- Connects a robot's hand to its wrist joint, and shows as a band between hand and forearm.
- Datum: the wrist's centre; z up toward the forearm. The hand tilts about x and bends about y, 45 degrees each way.
- Joint: an inner cross with ends at x = ±21.3. Two shoulder screws, 5 mm across and 6 mm long, enter along x and are the tilt pivots.
- Palm, in nylon: flat top at z = −13, 56 mm across. It takes 2.9 mm tapping screws on a 37 mm circle, but none at 120 and 240 degrees from +x, where cords pass.
- Two 1.2 mm cords tilt the hand. They arrive from above at y = ±18.5, each with up to 600 N, and bending must not change their length. They end in crimped nipples of about 3 mm.
- Twelve finger conduits of 1.6 mm pass through the middle, beside a fork 20 mm wide.
- 200 a year.

Bending turns the hand about the y axis. If the tilting cords end on that axis, bending leaves their length alone. So two lugs stand inside the ring at y = ±18.5 with their tops at z = 0.

Each nipple sits in a 3.2 mm hole from below, under 3.5 mm of metal, or 3 mm on average where the lug is bevelled. At 600 N that shears at 600 / (π × 3.2 × 3) = 20 MPa, so 6061 is ample. A set screw from outside holds each nipple.

The rest is round, so I turn it: 54 mm outside, 18 mm high, with a 4 mm wall that carries the pivot holes. The floor is 3.5 mm thick with a 28 mm opening for the conduits, and four screws hold it to the palm. The lugs, 8 mm wide, are left standing when the room between them is milled out.

At 45 degrees of tilt, rim and lugs swing in toward the conduits beside the fork. Bevels of 3 mm on the rim and 2.5 mm on the lugs give them room.

The part in CadQuery (millimetres):

```python
"""Wrist collar."""

import math
import cadquery as cq

SIDES = {1: "left", -1: "right"}  # the robot faces -y, so its left is +x

TAPPING = 2.9  # ST2.9 screw for plastics
CLEARANCE = {2: 2.4, 2.5: 2.9, TAPPING: 3.4, 3: 3.4, 4: 4.5, 5: 5.5, 6: 6.6, 8: 9}
FAR = 400  # reach of a cut that goes right through
WRIST_CORD_D = 1.2
COLLAR_R, COLLAR_IN, COLLAR_Z, COLLAR_FLOOR, TENDON_WAY = 27, 23, (5, -13), 3.5, 28
PIVOT_D = 5
TILT_R = 18.5
TILT_LUG = (8, 16)
COLLAR_BEVELS = (2.5, 3)  # of the lugs and the rim: at full tilt they leave the conduits 2.7 mm beside the fork
NIPPLE_SCREWS = [(0, s * COLLAR_R, -5) for s in SIDES]  # M2.5 x 6, on the nipples of the tilting cords
COLLAR_SCREWS = [
    (37 / 2 * math.cos(math.radians(60 * k)), 37 / 2 * math.sin(math.radians(60 * k)))
    for k in range(6)
    if k not in (2, 4)
]  # none over the thumb's conduits

(top, bottom), (width, inner) = COLLAR_Z, TILT_LUG
floor, anchors = bottom + COLLAR_FLOOR, [(0, s * TILT_R) for s in SIDES]
lug_bevel, rim_bevel = COLLAR_BEVELS

collar = (
    cq.Workplane("XZ")
    .polyline([
        (TENDON_WAY / 2, bottom),
        (COLLAR_R - 0.5, bottom),
        (COLLAR_R, bottom + 0.5),
        (COLLAR_R, top - 0.5),
        (COLLAR_R - 0.5, top),
        (COLLAR_IN + rim_bevel, top),
        (COLLAR_IN, top - rim_bevel),
        (COLLAR_IN, 0),
        (inner + lug_bevel, 0),
        (inner, -lug_bevel),
        (inner, floor),
        (TENDON_WAY / 2, floor),
    ])
    .close()
    .revolve(360, (0, 0, 0), (0, 1, 0))
)

corner = math.sqrt(COLLAR_IN**2 - (width / 2) ** 2)
pocket = (
    cq.Workplane("XY", origin=(0, 0, floor))
    .moveTo(width / 2, -corner)
    .threePointArc((COLLAR_IN, 0), (width / 2, corner))
    .close()
    .extrude(-floor)
    .edges("|Z")
    .fillet(3.2)
)
collar = collar.cut(pocket).cut(pocket.mirror("YZ"))

collar = collar.cut(cq.Workplane("YZ").circle((PIVOT_D + 0.02) / 2).extrude(FAR / 2, both=True))

base = cq.Workplane("XY", origin=(0, 0, bottom))
collar = (
    collar
    .cut(base.pushPoints(COLLAR_SCREWS).circle(CLEARANCE[TAPPING] / 2).extrude(COLLAR_FLOOR))
    .cut(base.pushPoints(anchors).circle((WRIST_CORD_D + 0.3) / 2).extrude(-bottom))
    .cut(base.pushPoints(anchors).circle(3.2 / 2).extrude(9.5))  # the tilting cords' nipples
)

for s, place in zip(SIDES, NIPPLE_SCREWS):
    collar = collar.cut(cq.Workplane("XZ", origin=place).circle(2.5 / 2).extrude(s * (COLLAR_R - TILT_R)))

result = collar
```
